It carries the push of a left hip drive to a cuff on the front of the thigh. Places are ahead of, below and outward from the hip axis at the body's middle.

- Drive: a metal tongue 20 x 6 mm, 206 mm out, pointing 26 degrees ahead of straight down. The socket starts 57.5 mm from the axis and is 35 mm deep. Two guide rails, 34 x 8.1 x 3.1 mm, are bonded in the socket; the tongue's edges slide in them.
- A 2 mm coding pin stands 2 mm out of the tongue's body side, 6 mm behind its middle, 88 mm from the axis.
- Latch: 2 x 24 mm pivot pin 82.5 mm from the axis, 2.8 mm outside the tongue; an oval surround, 32 x 20.5 mm, centred at 77 mm. A pawl and its release button rock together on the pin, 5.9 mm wide there; the pawl's tip reaches 90 mm from the axis. The button is a half moon 16 mm wide, from 71.5 to 80 mm. Its 3.6 mm spring stands at 74.5 mm, on a seat 1 mm outside the tongue.
- Cuff: a 3 mm pin 75 ahead, 288 down and 95 out, between ears 8.5 mm apart. It swings 20 degrees each way, stopped by a flat 6.6 mm behind the pin.
- 14 N fore and aft; rarely 150 N.
- 40 a year.

The link must leave the hip flat against the side and arrive flat against the front of the thigh. So it twists a quarter turn on the way, with a socket and latch bay inside. Sintered PA12 makes that shape directly. Only the latch's pin hole is drilled afterwards.

At the socket it is 28 mm wide and 17 mm thick, to hold the tongue, rails and latch. It thins to about 7.5 mm just above the cuff, where the lever is short. At 150 N the section that is 10 mm thick, 60 mm from the pin, sees about 27 MPa.

Plastic would wear loose on a metal tongue, so the socket has beds for the two rails. A flared mouth leads the tongue in. A groove on one side only lets the left coding pin pass.

At the tip a lug 8 mm wide fits between the cuff's ears. Its square corners, 14 mm apart, meet the flat at 20 degrees and serve as stops.

CAD program (CadQuery, mm):

```python
"""Left link."""

import math
import cadquery as cq

CLEAR_WIDTH = 340  # the wearer faces -x
LINK_LEAD = 26  # degrees ahead of straight down at which the link leaves the hip
CUFF_DROP, THIGH_Y, SWIVEL_AHEAD = 288, 95, 75
TAB_END = 57
SLIP = 0.03
BOND = 0.05
TONGUE_W = 20
TONGUE_T = 6
TONGUE_L = 35
TONGUE_Z = 33
KEY_D = 2
KEY_OUT = 2
KEY_ASIDE = 6
KEY_AT = 88
LINK_MOUTH = TAB_END + 0.5
TONGUE_END, TONGUE_TOP = LINK_MOUTH + TONGUE_L, TONGUE_Z + TONGUE_T
LINK_ROWS = [
    (50.9, 205, 104.5, 28, 17, 2, 4), (59, 201, 123, 27.5, 17.5, 5, 4), (66.5, 194, 142, 27, 17.5, 10, 3.8),
    (73, 184, 162, 26, 17, 18, 3.6), (78.3, 171.5, 182, 25, 16, 32, 3.4), (82.2, 157.5, 201, 25, 14, 54, 3.2),
    (84.8, 142.5, 220, 26, 12, 71, 3.2), (86.2, 128, 238, 26, 10, 81, 3.2), (86.5, 115, 255, 25, 8.5, 87, 3.2),
    (86, 104, 272, 23, 7.5, 89, 3), (85, THIGH_Y, CUFF_DROP, 20, 7, 90, 2.8),
]
LINK_W, LINK_T, LINK_A, SOCKET_PLAY = 28, 17, 36.5, 0.2
RAIL_L, RAIL_WEB, RAIL_LIP, RAIL_LIP_T, RAIL_GLUE = 34, 1.5, 1.6, 1, 0.1
TIP_D, TIP_T, TIP_AHEAD = 29, 9, 85.5
BUTTON_FROM = 71.5
BUTTON_TO = 80
BUTTON_W = 16
BEZEL_AT = 77
BEZEL_L = 32
BEZEL_W = 20.5
BEZEL_FROM = 44
BEZEL_TO = 46.6
PAWL_AT = 82.5
PAWL_A = 41.8
PAWL_T = 3
PAWL_PIN_SEAT = 2.05
CHEEK_T = 1.4
CATCH_AT = 90
SPRING_AT = 74.5
SPRING_SEAT = 40
SWIVEL_PIN = 3
SWIVEL_LUG_W = 8
SWIVEL_LUG_H = 14
SWIVEL_LUG_L = 4.5


def polar(r, degrees):
    return (r * math.cos(math.radians(degrees)), r * math.sin(math.radians(degrees)))


def block(xs, ys, zs):
    spans = (xs, ys, zs)
    middle = tuple((a + b) / 2 for a, b in spans)
    return cq.Workplane("XY", origin=middle).box(*(abs(b - a) for a, b in spans))


def steps(a, b, count):
    return [a + (b - a) * k / count for k in range(count + 1)]


def oval(plane, wide, thick, n, count=10):
    """A closed section about the plane's origin, in a lower and an upper half. n: 2 is an ellipse, 5 nearly square."""
    halves = []
    for way in (-1, 1):
        points = []
        for turn in steps(0, 180, count):
            x, y = polar(way, turn)
            size = (abs(x) ** n + abs(y) ** n) ** (1 / n)
            points.append(plane.toWorldCoords((x / size * wide / 2, y / size * thick / 2, 0)))
        rise = plane.yDir * (way * thick / 2 * math.pi / count)
        halves.append(cq.Edge.makeSpline(points, tangents=[rise, rise * -1], parameters=list(range(count + 1)), scale=False))
    return cq.Wire.assembleEdges(halves)


# the tongue's axes: y up toward the hip axis, z outward from 170 mm out
TONGUE = cq.Plane(
    origin=(0, -CLEAR_WIDTH / 2, 0),
    xDir=(math.cos(math.radians(LINK_LEAD)), 0, -math.sin(math.radians(LINK_LEAD))),
    normal=(0, -1, 0),
)
SADDLE_W = PAWL_T + 2 * (BOND + CHEEK_T)
LATCH_SLOT = SADDLE_W + 2 * SOCKET_PLAY
RAIL_SLOT = TONGUE_T + 2 * SLIP
RAIL_H = RAIL_SLOT + 2 * RAIL_LIP_T
RAIL_X = TONGUE_W / 2 + SLIP
TONGUE_MID = TONGUE_Z + TONGUE_T / 2


def link_body():
    """Flat beside the hip, it twists a quarter turn to lie flat before the thigh."""
    rows = []
    for r in (LINK_MOUTH, 76, 96):
        down, ahead = polar(r, LINK_LEAD)
        rows.append((ahead, CLEAR_WIDTH / 2 + LINK_A, down, LINK_W, LINK_T, 0, 4))
    rows += LINK_ROWS
    middles = [cq.Vector(-ahead, -out, -down) for ahead, out, down, *_ in rows]
    sections = []
    for k, (*_, wide, thick, twist, n) in enumerate(rows):
        heading = (middles[min(k + 1, len(rows) - 1)] - middles[max(k - 1, 0)]).normalized()
        across = cq.Vector(-math.cos(math.radians(twist)), math.sin(math.radians(twist)), 0)
        plane = cq.Plane(middles[k], across - heading * across.dot(heading), heading)
        sections.append(oval(plane, wide, thick, n))
    return cq.Workplane(obj=cq.Solid.makeLoft(sections))


def button(grow, z, height):
    """A half moon, flat side up the link."""
    r = BUTTON_W / 2 + grow
    middle = BUTTON_W / 2 - BUTTON_TO
    flat = grow - BUTTON_FROM
    half = math.sqrt(r**2 - (flat - middle) ** 2)
    return (
        cq.Workplane("XY", origin=(0, 0, z))
        .moveTo(-half, flat)
        .threePointArc((0, middle - r), (half, flat))
        .close()
        .extrude(height)
        .edges("|Z")
        .fillet(1.5 + grow)
    )


def bezel(grow, height):
    return (
        cq.Workplane("XY", origin=(0, -BEZEL_AT, BEZEL_FROM))
        .slot2D(BEZEL_L + 2 * grow, BEZEL_W + 2 * grow, 90)
        .extrude(height)
    )


def make_socket():
    socket = block(
        (-TONGUE_W / 2 - SOCKET_PLAY, TONGUE_W / 2 + SOCKET_PLAY),
        (-TONGUE_END, 1 - LINK_MOUTH),
        (TONGUE_Z - SOCKET_PLAY, TONGUE_TOP + SOCKET_PLAY),
    )
    for way in (-1, 1):
        socket = socket.union(block(
            (way * (RAIL_X - RAIL_LIP - RAIL_GLUE), way * (RAIL_X + RAIL_WEB + RAIL_GLUE)),
            (-TONGUE_END, RAIL_L + 2 - TONGUE_END),
            (TONGUE_MID - RAIL_H / 2 - RAIL_GLUE, TONGUE_MID + RAIL_H / 2 + RAIL_GLUE),
        ))
    key = block(
        (KEY_ASIDE - KEY_D / 2 - 0.3, KEY_ASIDE + KEY_D / 2 + 0.3),
        (-KEY_AT - KEY_D, 1 - LINK_MOUTH),
        (TONGUE_Z - KEY_OUT - 0.3, TONGUE_Z),
    )
    wide, high = TONGUE_W + 2 * SOCKET_PLAY, TONGUE_T + 2 * SOCKET_PLAY
    mouth = (
        cq.Workplane("XZ", origin=(0, 0.2 - LINK_MOUTH, TONGUE_MID))
        .rect(wide + 2, high + 2)
        .workplane(offset=1)
        .rect(wide, high)
        .loft()
    )
    latch = block((-LATCH_SLOT / 2, LATCH_SLOT / 2), (-CATCH_AT - 1.2, -SPRING_AT - 2.2), (TONGUE_TOP, BEZEL_TO))
    pawl_pin = cq.Workplane("YZ", origin=(0, -PAWL_AT, PAWL_A)).cylinder(2 * LINK_W, PAWL_PIN_SEAT / 2)
    return (
        socket.union(key)
        .union(mouth)
        .union(latch)
        .union(button(0.9, SPRING_SEAT, 10))
        .union(bezel(0.15, 10))
        .union(pawl_pin)
    )


def make_left_link():
    socket = make_socket().val().moved(cq.Location(TONGUE))
    tip = (
        cq.Workplane("YZ", origin=(-TIP_AHEAD, -THIGH_Y, -CUFF_DROP))
        .cylinder(TIP_T, TIP_D / 2)
        .edges("%CIRCLE")
        .fillet(TIP_T / 2 - 0.8)
    )
    # the lug's corners are the swivel's stops
    lug = block(
        (-TIP_AHEAD, SWIVEL_LUG_L - SWIVEL_AHEAD),
        (-THIGH_Y - SWIVEL_LUG_W / 2, -THIGH_Y + SWIVEL_LUG_W / 2),
        (-CUFF_DROP - SWIVEL_LUG_H / 2, -CUFF_DROP + SWIVEL_LUG_H / 2),
    )
    swivel_pin = (
        cq.Workplane("XZ", origin=(-SWIVEL_AHEAD, -THIGH_Y, -CUFF_DROP))
        .cylinder(2 * SWIVEL_LUG_W, (SWIVEL_PIN + 0.25) / 2)
    )
    return link_body().cut(socket).union(tip).union(lug).cut(swivel_pin)


result = make_left_link()
```
